Each unit of a liquid chromatograph needs a pan that gathers leaked water, methanol or acetonitrile, shows it to a sensor, in the four units that have one, and only then lets it out at the front; at six a stack, that is 9,000 a year. Measured from the front edge, centre line and underside of the unit's base, the pan lies on a floor at z = 2.5, between a front wall at x = 2.5 and a rib at x = 73.2, with a side wall at y = -160, a push button needing y = 126 to 146 back to x = 9 and its rod y = 133 to 139 from there on, and above it a metal case at z = 15 or, in the solvent tray, a plastic tub at z = 14. The front wall curves in to x = 18.5 at the centre, on a 134.5 mm radius, and has a notch 10.8 wide at y = -44 for the outlet; the sensor, 5 mm across and 11 long, stands upright at x = 45, y = -100, and the worst leak is 4 mL/min.

Polypropylene withstands all three solvents and moulds well with thin walls, so the pan is a 1.5 mm PP moulding with 1 degree of draft. It fills most of the space in front of the rib and stops at z = 13.5, clear of the case and, by 0.5 mm, of the tub.

The order "sensor first, outlet second" is set by height. The floor's upper face is at z = 4, while the 4 mm bore of the spout, which its draft narrows to 3.6 mm at the inner end, starts there at about z = 5.2. Some 17,000 mm² of floor must therefore fill 1.2 mm deep, about 20 ml, before anything leaves. At 4 mL/min that takes five minutes, though surface tension may keep a puddle off the sensor, so its response is to be tested.

The sensor is pressed into a 4.8 mm bore in a boss 6 mm high. A 2.2 mm slot cuts the boss through to the floor, as a closed ring would keep the liquid away.

A 9 mm wide nose carries the floor through the notch to the spout. The front corner is cut away around the button.

The model, in FreeCAD:

```python
"""Leak pan. Its only way out is the spout, whose sill lies above the sensor's foot."""

import math

import FreeCAD as App
import Part
from FreeCAD import Vector

WALL = 2.5
RIB = 1.5
DRAFT = 1
COVE = WALL / 2
SCALLOP_R, SCALLOP_DEEP = 132, 16
BUTTON = (136, 8)
BUTTON_SIZE = (20, 8)
SPOUT, LEAK_SENSOR = (-44, 7), (45, -100)
PAN_X, PAN_Y, PAN_TOP, PAN_FLOOR = 73, (-156.5, 131), 13.5, WALL + RIB  # the leak pan reaches under the case's front


def about(middle, size):
    return middle - size / 2, middle + size / 2


def lean(depth, taper=DRAFT):
    return depth * math.tan(math.radians(taper))


def block(x, y, top, depth, taper=DRAFT):
    """A block from top down; its walls lean inward by taper."""
    d = lean(depth, taper)
    # the wedge narrows along its own y, which is turned to point down
    wedge = Part.makeWedge(x[0], 0, y[0], y[0] + d, x[0] + d,
                           x[1], depth, y[1], y[1] - d, x[1] - d)
    wedge.Placement = App.Placement(Vector(0, 0, top), App.Rotation(Vector(1, 0, 0), -90))
    return wedge


def pan_form(inset=0):
    front = WALL + COVE + inset
    depth = PAN_TOP - WALL - inset

    def scallop(r):
        middle = Vector(SCALLOP_DEEP - SCALLOP_R, 0, PAN_TOP - depth)
        cone = Part.makeCone(r + lean(depth), r, depth, middle)
        return cone.rotated(middle, Vector(0, 0, 1), 180)  # keeps the seam off the pan

    form = block((front, PAN_X - inset), (PAN_Y[0] + inset, PAN_Y[1] - inset), PAN_TOP, depth)
    form = form.cut(block(about(0, 20 + 2 * inset), about(BUTTON[0], BUTTON_SIZE[0] + 2 + 2 * inset),
                          PAN_TOP, depth, -DRAFT))
    form = form.cut(scallop(SCALLOP_R + front))
    form = form.fuse(block(about(SCALLOP_DEEP, 24), about(SPOUT[0], 9 - 2 * inset), PAN_TOP, depth))
    return form.cut(scallop(SCALLOP_R + inset)).removeSplitter()


pan = pan_form()
pan = pan.fuse(Part.makeCone(7 / 2, 7 / 2 - lean(11), 11, Vector(11, *SPOUT), Vector(-1, 0, 0)))
pan = pan.cut(pan_form(RIB))
pan = pan.cut(Part.makeCone(4 / 2, 4 / 2 - lean(13), 13, Vector(0, *SPOUT), Vector(1, 0, 0)))

foot = Vector(*LEAK_SENSOR, PAN_FLOOR)
holder = Part.makeCone(8 / 2, 8 / 2 - lean(6), 6, foot)
holder = holder.cut(Part.makeCylinder(4.8 / 2, 6, foot))
holder = holder.rotated(foot, Vector(0, 0, 1), 90)  # puts the seams in the slot
holder = holder.cut(block(about(LEAK_SENSOR[0], 2.2), about(LEAK_SENSOR[1], 10), PAN_FLOOR + 6, 6))  # lets the liquid at the sensor

result = pan.fuse(holder).removeSplitter()
Part.show(result)
```
